The fuel tank on our drone is welded from 1.2 mm aluminium 5052. It has two round openings of 48.3 mm, one on top for the fuel pick-up and one in the side for a fuelling valve. Both fittings screw in with an M42 × 2 thread 16 mm long, and seal on a flat face under a collar. Thin sheet can't hold that thread, so design the piece that does. It is the same for both places, 48 a year.

Measure from the tank's outer face. The side opening has 55 mm to the fuselage's skin, and the valve's body needs 32 mm of it, less 1 mm where it passes through the skin. Petrol pressure is slight, but the joint must stay tight after many refuellings, and the thread must survive being fixed to the tank.

It has to be welded to the tank for a lasting fuel-tight joint, so I choose 6061, which welds to 5052, and turn it from bar.

Welding heat is the main risk to the thread. The body is 56 mm across, so 7 mm of metal separates the weld at its outer edge from the M42 × 2 thread. It also draws heat away.

Below, a 48 mm spigot drops 3 mm into the 48.3 mm opening and centres the neck while it is welded. The shoulder around it rests on the sheet and covers the gap.

The neck stands 24 mm high. The fitting's 16 mm of thread therefore ends well above the sheet, clear of the hottest zone. On the side opening, 24 mm plus the valve's 32 mm just reach the outside of the skin.

The top is faced flat for the seal, with a small chamfer to start the thread.

The model, in FreeCAD:

```python
"""Tank neck."""

import FreeCAD as App
import Part
from FreeCAD import Vector

NECK_THREAD = (42, 2)
NECK_H = 24


def turned(profile):
    """Revolves corners (radius, z) about z."""
    points = [Vector(r, 0, z) for r, z in profile]
    face = Part.Face(Part.makePolygon(points + points[:1]))
    return face.revolve(Vector(0, 0, 0), Vector(0, 0, 1), 360)


def neck_profile():
    r = NECK_THREAD[0] / 2
    return [(r, -3), (24, -3), (24, 0), (28, 0), (28, NECK_H - 1), (27, NECK_H), (r + 0.5, NECK_H), (r, NECK_H - 0.5)]


profile = neck_profile()

result = turned(profile)
Part.show(result)
```
